- Joins a 750 W servo motor to the shoulder reducer of a robot arm and keeps the reducer's grease in.
- Reducer, its input face as datum: 138 across, 76 bore, twelve M6 screws on a 125 circle. These clamp reducer, this part and the arm's hub together, and carry 330 N·m at peak.
- Hub: 138.1 bore; its floor has a 110 opening and takes the screws.
- Motor: 70 pilot, 2.5 high; four M6 screws on a 90 circle at 45°.
- Its shaft stands 35 out of its face and has a 22 collar, 14 long. The reducer's input hub ends 25.5 inside the datum; the shaft must stop about 0.5 short of that, so that an end washer can pull up.
- Lip seal for the collar: 22 × 35 × 7.
- Yearly need: 400.

The shaft fixes the distance between motor and reducer: 35 − (25.5 − 0.5) = 10 mm. That is also what the inside needs, a 3 mm recess for the motor's pilot and 7 mm for the lip seal, so the disc is exactly 10 mm thick.

Everything that matters is concentric, so I turn it from 6061 in two chuckings and anodise it. A 75.96 mm spigot, 1.8 mm high, centres it in the reducer. Its rim is 137.5 mm, loose in the hub, so that the two fits don't fight.

A 1.5 mm O-ring lies in a groove 1.15 mm deep in the face toward the reducer, squeezed by 0.35 mm. The groove ends at 40.25 mm radius, inside the motor's screws, whose threads start at 42 mm. Those M6 threads can therefore go right through without leaking. Twelve 6.6 mm holes pass the clamping screws; each carries 330 / (12 × 0.0625) = 440 N sideways at peak.

The part in FreeCAD (millimetres):

```python
"""J2 adapter."""

import math
import FreeCAD as App
import Part
from FreeCAD import Vector

LEAD_IN = 0.5
FIT = 0.04  # play of a pilot: taken off the spigot here, and added to the bore for the motor's pilot
CLEAR = {3: 3.4, 4: 4.5, 5: 5.5, 6: 6.6, 8: 9, 10: 11}
MOTOR_750 = dict(pilot=70, pcd=90, screw=6, screws=4)
CUP_32 = dict(od=138, pcd=125, screw=6, screws=12, pilot=76)
LARGE_SEAL = dict(bore=22, od=35, wide=7)
CORD, CORD_GROOVE, CORD_DEEP = 1.5, 2, 1.15  # O-rings in face grooves
O_RING = 77
CUP_SPIGOT, SEAL_STEP = 1.8, 3
J2_ADAPTER = 10


def ring(pcd, count, start=0):
    angles = [math.radians(start + 360 * k / count) for k in range(count)]
    return [Vector(pcd / 2 * math.cos(a), pcd / 2 * math.sin(a), 0) for a in angles]


def polygon(*points):
    """A face through (radius, z) points. A third number chamfers that corner."""
    corners = [Vector(point[0], 0, point[1]) for point in points]
    outline = []
    for i, point in enumerate(points):
        corner = corners[i]
        if len(point) > 2:
            for other in (corners[i - 1], corners[(i + 1) % len(corners)]):
                way = other - corner
                way.normalize()
                outline.append(corner + way * point[2])
        else:
            outline.append(corner)
    return Part.Face(Part.makePolygon(outline + outline[:1]))


def turned(*points):
    """Revolves a (radius, z) outline about z."""
    return polygon(*points).revolve(Vector(0, 0, 0), Vector(0, 0, 1), 360)


def ring_groove(bore):
    """The groove for an O-ring of this bore."""
    inner, outer = ((bore + CORD + way * CORD_GROOVE) / 2 for way in (-1, 1))
    return turned((inner, 0), (outer, 0), (outer, -CORD_DEEP), (inner, -CORD_DEEP))


def drilled(shape, places, d, deep):
    return shape.cut([Part.makeCylinder(d / 2, deep, place, Vector(0, 0, -1)) for place in places])


def cup_lid(unit, thick, bore, play=0):
    """The disc that shuts a cup reducer's input side: spigot, O-ring groove and bolt ring. bore: its inner outline, from the spigot back."""
    rim, spigot = (unit["od"] - play) / 2, unit["pilot"] / 2 - FIT / 2
    lid = turned((rim, -thick, LEAD_IN), (rim, 0, LEAD_IN), (spigot, 0), (spigot, CUP_SPIGOT, LEAD_IN), *bore)
    lid = lid.cut(ring_groove(O_RING))
    return drilled(lid, ring(unit["pcd"], unit["screws"]), CLEAR[unit["screw"]], thick)


def motor_bore(motor, seal, thick):
    """Inner outline of a motor adapter: the lip seal's seat and the motor's pilot."""
    step, lip = SEAL_STEP - thick, seal["bore"] / 2 + 2
    seat, pilot = seal["od"] / 2, motor["pilot"] / 2 + FIT / 2
    return [
        (lip, CUP_SPIGOT),
        (lip, step + seal["wide"]),
        (seat, step + seal["wide"]),
        (seat, step, LEAD_IN),
        (pilot, step),
        (pilot, -thick, LEAD_IN),
    ]


adapter = cup_lid(CUP_32, J2_ADAPTER, motor_bore(MOTOR_750, LARGE_SEAL, J2_ADAPTER), play=0.5)
adapter = drilled(adapter, ring(MOTOR_750["pcd"], MOTOR_750["screws"], 45), MOTOR_750["screw"], J2_ADAPTER)

result = adapter.removeSplitter()
Part.show(result)
```
